The free end of a robot vacuum cleaner's roller brush needs a bearing bush. A steel journal of 3.96 mm turns in it at 1,800 rpm. The bush is held by a small acetal cap with a bore of 8.41 mm, 6.2 mm deep; the journal covers that whole depth.

The load is about 10 N when a rug drags on the brush. The journal may stand slightly out of line, because the brush's other end is carried by a separate drive unit.

This spot is full of dust and hair, and the owner will never oil it. The bush must not turn in the cap. One per robot, 100,000 a year.

Nobody will oil this bearing, so it brings its own: bronze powder, pressed, sintered, sized and filled with oil. The 4 mm bore leaves 0.04 mm of play on the journal. Pressure is 10 / (4 × 6) = 0.42 MPa and sliding speed 0.37 m/s. The product, 0.16 MPa m/s, is far below what such a bush stands.

The outside answers the misalignment. Only a band 3.2 mm long, 8.5 mm across, presses into the cap, with 0.09 mm of interference. Beyond it the bush rounds off like a ball, so it can settle a little in the plastic to follow the journal. A full 6 mm cylinder would hold the bore's direction more stiffly.

The form suits two cupped punches. Beside the band lies a 0.25 mm flat on each side, so the punches have no knife edges. At 6 mm long it fits the cap's depth, and its end faces are still about 1.1 mm wide.

The model, in build123d:

```python
"""Ball bush. Porous bronze, filled with oil."""

import math
from build123d import *

DRAFT = 0.6


def discs(d, spots=((0, 0),)):
    with BuildSketch() as sketch, Locations(*spots):
        Circle(d / 2)
    return sketch.sketch


def prism(sketches, z0, z1, slope=DRAFT, on=Plane.XY):
    """Sketches extruded from z0 to z1; they narrow on the way by the draft, or widen if it is negative."""
    base, way, solids = on.offset(z0), on.z_dir * (z1 - z0), []
    for sketch in sketches if isinstance(sketches, list) else [sketches]:
        for face in sketch.faces():
            solid = Solid.extrude(face.moved(base.location), way)
            sides = [f for f in solid.faces() if abs(f.normal_at().dot(on.z_dir)) < 0.5]
            solids.append(solid.draft(sides, Plane(base.origin, z_dir=way), slope) if slope else solid)
    return solids


def pad(sketches, z0, z1, slope=DRAFT, on=Plane.XY):
    add(prism(sketches, z0, z1, slope, on))


BALL_BUSH, BALL_BORE, BALL_LAND = (8.5, 6, 3.2), 4, 0.25  # ball, length, straight band; the flat beside the band

d, length, belt = BALL_BUSH
ball = math.hypot(d / 2 - BALL_LAND, belt / 2)
with BuildPart() as part:
    Sphere(ball)
    pad(discs(d), -belt / 2, belt / 2, 0)
    add(prism(discs(d) - discs(BALL_BORE), -length / 2, length / 2, 0), mode=Mode.INTERSECT)

result = part.part
```
